- Supports the outer end of a 12 mm drive shaft that moves an embroidery frame by toothed belt.
- Bearing: 6001, 12 x 28 x 8 mm. Datum: the shaft's axis and the bearing's middle.
- Base: a flat 8 mm steel plate, 50 mm below the axis.
- Along the shaft, the belt pulley's hub begins 11 mm outboard of the datum and a coupling ends 73 mm inboard.
- Belt: 28 mm outboard, pulling level and square to the shaft with up to 280 N, in quick reversals. The motor's bearing holds the shaft about 125 mm inboard.
- The bearing goes in from the outboard side.
- Lint in the air, no coolant.
- 400 a year.

The belt hangs outside the bearing, so the block sees more than the belt's pull: 280 × 153 / 125 = about 340 N, 50 mm above the plate.

I mill it from 6061 in two set-ups. The body is 16 mm thick and 38 mm wide, and at its foot the load gives only about 3 MPa, so aluminium is enough. The seat is 8 mm deep, as wide as the bearing, and 27.99 mm across for a press fit, with a 0.5 mm lead-in. Behind it a 22 mm bore leaves a shoulder for the outer ring and clears the inner one. That leaves 5 mm of wall round the seat.

The foot is 70 mm long and 12 mm thick, with an M5 screw 29 mm to each side of the axis. The screws stand in line with the belt's pull, where they resist tipping best. Along the shaft, the block ends 7 mm short of the pulley's hub.

CAD program (FreeCAD, mm):

```python
"""Pillow block. The origin is on the shaft's axis at the seat's shoulder, 4 mm inboard of the bearing's middle; x points outboard, z up."""

import FreeCAD as App
import Part
from FreeCAD import Vector

RIGHT = Vector(1, 0, 0)
UP = Vector(0, 0, 1)
BOTH = (1, -1)
BASE_Z = -207
Y_SHAFT_Z = -157
LEAD_IN = 0.5
SEAT_6001 = 28 - 0.01
CLEARANCE = {5: 5.5}


def symmetric(half):
    return [*half, *[(-y, z) for y, z in reversed(half)]]


def round_corners(shape, y, z, radius):
    """Rounds the edges along x at y and -y."""
    edges = [
        e for e in shape.Edges
        if any(e.CenterOfMass.isEqual(Vector(0, y * s, z), 1e-4) for s in BOTH)
    ]
    return shape.makeFillet(radius, edges)


foot = BASE_Z - Y_SHAFT_Z
points = [Vector(-8, y, z) for y, z in symmetric([(35, foot), (35, foot + 12), (19, foot + 12), (19, 19)])]
block = Part.Face(Part.makePolygon([*points, points[0]])).extrude(RIGHT * 16)
block = round_corners(block, 19, foot + 12, 4.5)
block = round_corners(block, 19, 19, 12)

seat = Part.makeCylinder(SEAT_6001 / 2, 8, Vector(0, 0, 0), RIGHT)
bore = Part.makeCylinder(22 / 2, 8, Vector(-8, 0, 0), RIGHT)

# A chamfer at the mouth of a seat.
lead_in = Part.makeCone(SEAT_6001 / 2, SEAT_6001 / 2 + LEAD_IN, LEAD_IN, Vector(8 - LEAD_IN, 0, 0), RIGHT)

# Clearance holes.
holes = [Part.makeCylinder(CLEARANCE[5] / 2, 12, Vector(0, 29 * s, foot), UP) for s in BOTH]

result = block
for tool in [seat, bore, lead_in, *holes]:
    result = result.cut(tool)
result = result.removeSplitter()
Part.show(result)
```
